Between the motor and the rest of a miniature servo's gear train sits one free-turning piece that must reduce the speed twice. Yearly need 300,000.

It turns on a fixed steel pin, Ø0.8, and rests on a boss; take the boss's top as height 0. The next gear on the pin begins at 1.94.

Input: the motor's 9-tooth pinion, module 0.15, 20°, shifted out 0.35 module, tips Ø1.74, axis 3.9 away, from −0.36 to 1.64. Output: a 42-tooth wheel, module 0.15, 20°, shifted in 0.35 module, tips Ø6.5, axis 3.9 away on the other side, from 0.94 to 1.59. The case wall is 3.42 from the pin's axis.

At stall the motor gives 0.15 mN m; free speed is 40,000 rpm. Grease is allowed. In our shop acetal does not fill toothed sleeves near 0.2 thick that lie away from the gate; easier-flowing plastics do. Precision moulds can hold bores within 0.01.

Module and centres settle the tooth counts: 2 × 3.9 / 0.15 = 52, so the wheel has 43 teeth and the upper pinion 10. Together the two meshes give 20:1.

The wheel is Ø6.65 and clears the wall by 0.10. It is 0.6 thick, and the pinion above it 1.26 long, which covers the whole next wheel. Total height is 1.86, leaving 0.04 of end play below and above.

The bore is 0.82 on the 0.8 pin. That leaves 0.21 between it and the pinion's tooth roots, so the gear is moulded in nylon, which flows more easily than acetal. At stall it carries 0.15 × 4.78 × 0.9 = 0.645 mN m, or 0.86 N on a pinion tooth.

Three gates feed the wheel evenly from below. Each sits in a well 0.2 deep, so its stub stays inside the face. Teeth and bore are formed in one mould half, to run true.

The model, in CadQuery:

```python
"""First gear. z = 0 is its underside, 0.04 above the boss; GEAR_1_Z and GEAR_3_Z are heights from the base of the case, where the boss's top is at 10.16."""

from math import acos, cos, pi, radians, sin, tan
import cadquery as cq

LEAD_IN = 0.15
CENTRES = 3.9
STAGE_1 = (0.15, 9, 43)
STAGE_2 = (0.15, 10, 42)
PRESSURE_ANGLE, FLANK_POINTS = 20, 7
SHIFT, THINNING = 0.35, 0.05  # in modules: the pinions' shift, and each gear's half of the backlash
PINION_ADDENDUM, WHEEL_ADDENDUM, TIP_CLEARANCE = 1.3, 0.65, 0.2  # in modules, from the pitch circle and to the mate's root
PINION_ROOT_ROUND, WHEEL_ROOT_ROUND = 0.3, 0.55  # in modules: how high the round root reaches
GEAR_BORE = 0.82
END_PLAY = 0.04
GEAR_1_FACE = 0.6
GEAR_1_Z = 10.2
GEAR_3_Z = 12.1
GATES, GATE_R, GATE_WELL, GATE_WELL_DEEP = 3, 2.05, 0.9, 0.2  # wells under each wheel take the stubs of its gates


def polar(r, angle):
    return r * cos(angle), r * sin(angle)


def involute(angle):
    return tan(angle) - angle


def teeth_outline(module, teeth, shift, tip, root, root_round):
    """Involute teeth with round roots, the first pointing along +x."""
    alpha = radians(PRESSURE_ANGLE)
    pitch = module * teeth / 2
    thick = module * (pi / 2 + 2 * shift * tan(alpha) - THINNING)

    def half(r):
        return thick / (2 * pitch) + involute(alpha) - involute(acos(min(pitch * cos(alpha) / r, 1)))

    step, foot = 2 * pi / teeth, root + root_round * module
    flank = [foot + (tip - foot) * k / (FLANK_POINTS - 1) for k in range(FLANK_POINTS)]
    outline = cq.Workplane("XY").moveTo(*polar(foot, -half(foot)))
    for k in range(teeth):
        middle = k * step
        outline = (
            outline.spline([polar(r, middle - half(r)) for r in flank[1:]], includeCurrent=True)
            .lineTo(*polar(tip, middle + half(tip)))
            .spline([polar(r, middle + half(r)) for r in reversed(flank[:-1])], includeCurrent=True)
            .threePointArc(polar(root, middle + step / 2), polar(foot, middle + step - half(foot)))
        )
    return outline.close()


def tip_radii(stage):
    """Of a stage's pinion and wheel."""
    module, pinion, wheel = stage
    return module * (pinion / 2 + PINION_ADDENDUM), module * (wheel / 2 + WHEEL_ADDENDUM)


def pinion_outline(stage):
    (module, pinion, _), (tip, mate) = stage, tip_radii(stage)
    return teeth_outline(module, pinion, SHIFT, tip, CENTRES - mate - TIP_CLEARANCE * module, PINION_ROOT_ROUND)


def wheel_outline(stage):
    """Shifted so that it meshes with its pinion on the case's centres."""
    (module, pinion, wheel), (mate, tip) = stage, tip_radii(stage)
    alpha = radians(PRESSURE_ANGLE)
    working = acos(module * (pinion + wheel) / 2 * cos(alpha) / CENTRES)
    shifts = (involute(working) - involute(alpha)) * (pinion + wheel) / (2 * tan(alpha))
    return teeth_outline(module, wheel, shifts - SHIFT, tip, CENTRES - mate - TIP_CLEARANCE * module, WHEEL_ROOT_ROUND)


driven = STAGE_1
driving = STAGE_2
face = GEAR_1_FACE
height = GEAR_3_Z - END_PLAY - GEAR_1_Z

wells = (
    cq.Workplane("XY")
    .polarArray(GATE_R, 0, 360, GATES)
    .eachpoint(cq.Solid.makeCone(GATE_WELL / 2, (GATE_WELL - GATE_WELL_DEEP) / 2, GATE_WELL_DEEP))
)

result = (
    wheel_outline(driven)
    .extrude(face)
    .union(pinion_outline(driving).extrude(height))
    .faces("<Z")
    .workplane(origin=(0, 0, 0))
    .cskHole(GEAR_BORE, GEAR_BORE + LEAD_IN, 90)
    .cut(wells)
)
```
